When our lifter holds a stone slab upright, only friction at its four suction pads keeps the slab from sliding. Design the layer that touches the stone.

It is fixed under an aluminium grid 4.76 mm thick, 469 x 269 mm with corners of radius 34.5 mm. From the centre, the grid has two windows of 170 x 160 mm with corners of radius 20 mm, at 100 mm to each side. Slots 16 mm wide run from them to round ends centred 106 mm across, at 128 mm to each side, and carry the vacuum. The pad's only air port opens over one of these ends, on the left or the right according to the pad. Six countersunk M5 heads, 11 mm wide, lie at 0 and ±200 mm along, ±105 mm across, and must stay within reach.

A sponge seal 10 mm thick surrounds the grid with a gap of 0.5 mm. Grid and layer together must let it squeeze by 25 to 40 percent, and vacuum must reach that gap.

At the alarm level a pad presses with 7.5 kN. It must then hold 2.45 kN sideways, twice its share of a 500 kg slab, on wet and gritty stone. Make 1,200 a year, four for each lifter.

Holding 2.45 kN with 7.5 kN of pressure needs a friction of 0.33, on wet stone. Bare aluminium would be a poor bet, so the tread is nitrile rubber. Its grip on wet and gritty stone still has to be tested.

With the 4.76 mm grid, the seal's limits allow a tread of 1.2 to 2.7 mm. Sheet of 2 mm gives a squeeze of 3.2 mm, about a third.

The tread is glued to the grid and repeats its outline and both windows, so it covers most of the grid's face. About 68,000 mm² touch the stone, at 7,500 / 68,000 = 0.11 N/mm². Four notches, 16 mm wide, run from the ends of the grid's slots out to the edge. Through them the vacuum reaches the gap beside the seal, and so acts on the stone right up to it. Six 14 mm holes clear the screw heads, so the grid can be unscrewed with the tread still on it.

A fifth notch, 16 mm wide, crosses the middle of the 30 mm bar between the windows. The port feeds one window, and without this notch the other would get its vacuum only through the 0.5 mm gap, which a seal squeezed by a third can bulge enough to close. The pad would then press with far less than 7.5 kN, and the alarm, which reads the hose line, would stay silent.

The shape is flat and the same for every pad, so a steel-rule die cuts it in one stroke.

The part in build123d (millimetres):

```python
"""Pad tread."""

from build123d import *

RIGHT = (1, 0, 0)
BACK = (0, 1, 0)
UP = (0, 0, 1)
SIDES = (-1, 1)
PAD_L = 520
PAD_W = 320
PAD_R = 60
SEAL_W = 20
PAD_RIM = 5
PORT_X, PORT_Y = 128, 106
LIMITER_SCREWS = [(x, y) for x in (-200, 0, 200) for y in (-105, 105)]
LIMITER_INSET = PAD_RIM + SEAL_W + 0.5
LIMITER_WINDOW = (170, 160, 20)
LIMITER_RIB = 30
TREAD_T, TREAD_HOLE, AIRWAY = 2, 14, 16


def at(point, way=UP, across=None):
    """A place whose z axis points along way, and whose x axis along across."""
    return Location(Plane(origin=point, z_dir=way, x_dir=across or (BACK if way[0] else RIGHT)))


def boss(d, start, way, length, mode=Mode.ADD):
    with Locations(at(start, way)):
        Cylinder(d / 2, length, align=(Align.CENTER, Align.CENTER, Align.MIN), mode=mode)


def drill(d, start, way, depth):
    boss(d, start, way, depth, Mode.SUBTRACT)


def slab(w, h, r, z0, z1, mode=Mode.ADD, plane=Plane.XY, centre=(0, 0)):
    with BuildSketch(plane.offset(z0)) as outline, Locations(centre):
        RectangleRounded(w, h, r)
    extrude(outline.sketch, z1 - z0, dir=plane.z_dir, mode=mode)


def pad_outline(inset, z0, z1, mode=Mode.ADD):
    slab(PAD_L - 2 * inset, PAD_W - 2 * inset, PAD_R - inset, z0, z1, mode)


def pad_grid(z0, z1):
    """A plate inside the seal, whose windows spread the vacuum."""
    pad_outline(LIMITER_INSET, z0, z1)
    for s in SIDES:
        slab(*LIMITER_WINDOW, z0, z1, Mode.SUBTRACT, centre=(s * (LIMITER_WINDOW[0] + LIMITER_RIB) / 2, 0))


with BuildPart() as p:
    pad_grid(0, TREAD_T)
    with BuildSketch(), GridLocations(2 * PORT_X, PAD_W, 2, 2):
        SlotCenterToCenter(PAD_W - 2 * PORT_Y, AIRWAY, rotation=90)
    extrude(amount=TREAD_T, mode=Mode.SUBTRACT)
    slab(2 * LIMITER_RIB, AIRWAY, 1, 0, TREAD_T, Mode.SUBTRACT)  # the port feeds one window, and this notch leads on to the other
    for x, y in LIMITER_SCREWS:
        drill(TREAD_HOLE, (x, y, 0), UP, TREAD_T)

result = p.part
```
